Before a clamp's frame goes through a copper-brazing furnace, something must hold its jaw in place between two 2.5 mm steel cheeks. The jaw's tang is 7.8 mm thick, the cheeks are 7.9 mm apart, and all three have 7 mm holes in line. The cheeks are the sides of the fixed handle. The jaw's heel rests on that handle's back, which sets the jaw's angle, and the pin has to hold it there. Nothing moves here afterwards: the frame is hardened and plated as one piece, and the pin stays in it for good. One is used per clamp, 100,000 a year.

Here the cheeks should be drawn together, so the shank is plain, with no shoulder. Setting the second head pulls both cheeks in on the tang and keeps the joint narrow for the copper.

The shank is 6.9 mm, which leaves 0.05 mm all round in the 7 mm holes. That locates the jaw closely and lets the copper run in round the pin as well.

Plastic or aluminium wouldn't survive the furnace. I use 23MnB4 wire, cold-headed and soft enough to set. The rivet goes in bare, since plating belongs after the brazing, and is then plated with the frame. Its domed heads are 9.5 mm across and 2.5 mm high, which covers the holes and leaves no sharp edge for the hand.

CAD program (CadQuery, mm):

```python
"""Jaw rivet."""

import math

import cadquery as cq

PIVOT_D = 7
JAW_T = 7.5  # the clamp's moving jaw, which turns between the same cheeks; the tang held here is thicker
SHEET = 2.5
SIDE_PLAY = 0.2
BRAZE_GAP = 0.05
GAP = JAW_T + 2 * SIDE_PLAY  # between the cheeks
WIDE = GAP + 2 * SHEET
MAIN_HEAD = (9.5, 2.5)
HEAD_RIM = 0.4
JAW_RIVET = (MAIN_HEAD, WIDE, PIVOT_D - 2 * BRAZE_GAP)  # draws the cheeks tight, and holds the jaw on its heel in the furnace


def rivet(head, grip, shank):
    """As set, with a domed head each side."""
    (head_d, head_h), under = head, grip / 2
    rim, top = (head_d / 2, under + HEAD_RIM), (0, under + head_h)
    rise = head_h - HEAD_RIM
    dome_r = (rim[0] ** 2 + rise**2) / (2 * rise)
    half = math.asin(rim[0] / dome_r) / 2
    crown = (dome_r * math.sin(half), top[1] - dome_r * (1 - math.cos(half)))
    return (
        cq.Workplane("XZ")
        .polyline([(0, 0), (shank / 2, 0), (shank / 2, under), (head_d / 2, under), rim])
        .threePointArc(crown, top)
        .close()
        .revolve(360, (0, 0, 0), (0, 1, 0))
        .mirror("XY", union=True)
    )


result = rivet(*JAW_RIVET)
```
